Design the connection at the top of a dry vacuum pump's inlet pipe, where the customer clamps on the foreline. Volume is 1,000 a year.

Heights are in mm below the sealing face.

- Foreline: KF50 to ISO 2861, which means 75 outside, a recess of 52.2 x 2.5 and a 15° back for the clamp. Up to 5 kg may hang on it and pull sideways.
- Pipe: stainless 304, 50 outside, 47 inside, ending at 14. The joint must be vacuum-tight.
- A removable screen, 46 across and 0.8 thick, keeps chips and screws out of the rotors. A DIN 472 circlip for a 47 bore holds it from above.
- The cabinet roof has a hole of 80 and lifts off over this part. Its rubber grommet fits pipes of 50 to 60 and grips between 9.5 and 11.5.
- Process gas and water vapour pass through.

The seal decides the process. Turning leaves marks that run round the face, along the O-ring and not across it, so they open no leak path. The flange is turned from 304 hollow bar, which welds to the pipe and stands the vapour.

A socket 50.2 mm wide and 4 mm deep takes the pipe. Above it the bore narrows to 44 mm, which gives the screen a ledge 1.5 mm wide. The circlip's groove starts 0.8 mm above that ledge, right over the screen.

The neck is 54 mm across, within the grommet's range, and runs plain from the flange's back down to the pipe. It leaves 1.9 mm of wall round the socket and 2.25 mm behind the circlip groove. Hanging sideways, 5 kg makes 49 N x 18 mm = 0.9 N m at the neck's foot, where the section modulus is 3,900 mm³: 0.2 MPa. The KF edges are broken 0.3 mm.

CAD program (OpenSCAD, mm):

```openscad
// Inlet flange. z = 0 is the neck's foot, and the sealing face looks up at z = 18.

$fn = 180;

EDGE = 0.3;
INLET_D = 50;
INLET_FLANGE_L = 18;
INLET_SOCKET = 4;
PIPE_WALL = 1.5;
INLET_BORE = INLET_D - 2 * PIPE_WALL;
SCREEN_AT = 8;
SCREEN_T = 0.8;
SCREEN_LEDGE = 44;
CIRCLIP_GROOVE = 49.5;
CIRCLIP_SLOT = 1.85;

// Revolves (diameter, z) corners about z.
module turned(points) {
    rotate_extrude()
        polygon([for (p = points) [p[0] / 2, p[1]]]);
}

module rod(d, start, end) {
    translate([0, 0, start])
        cylinder(d = d, h = end - start);
}

// Corners of an ISO 2861 clamp flange that looks up, from the neck round to the bore, with its edges broken.
function kf_flange(outside, recess, neck, bore, face) =
    let (rim = face - 3, floor_z = face - 2.5, slope = tan(15))
    [
        [neck, rim - (outside - neck) / 2 * slope],
        [outside - 2 * EDGE, rim - EDGE * slope],
        [outside, rim + EDGE],
        [outside, face - EDGE],
        [outside - 2 * EDGE, face],
        [recess + 2 * EDGE, face],
        [recess, face - EDGE],
        [recess, floor_z],
        [bore + 2 * EDGE, floor_z],
        [bore, floor_z - EDGE]
    ];

socket = INLET_D + 0.2;
neck = INLET_D + 4;
groove = SCREEN_AT + SCREEN_T;

difference() {
    turned(concat(
        [
            [INLET_BORE, SCREEN_AT],
            [SCREEN_LEDGE, SCREEN_AT],
            [SCREEN_LEDGE, INLET_SOCKET],
            [socket, INLET_SOCKET],
            [socket, 0],
            [neck, 0]
        ],
        kf_flange(75, 52.2, neck, INLET_BORE, INLET_FLANGE_L)
    ));
    rod(CIRCLIP_GROOVE, groove, groove + CIRCLIP_SLOT);
}
```
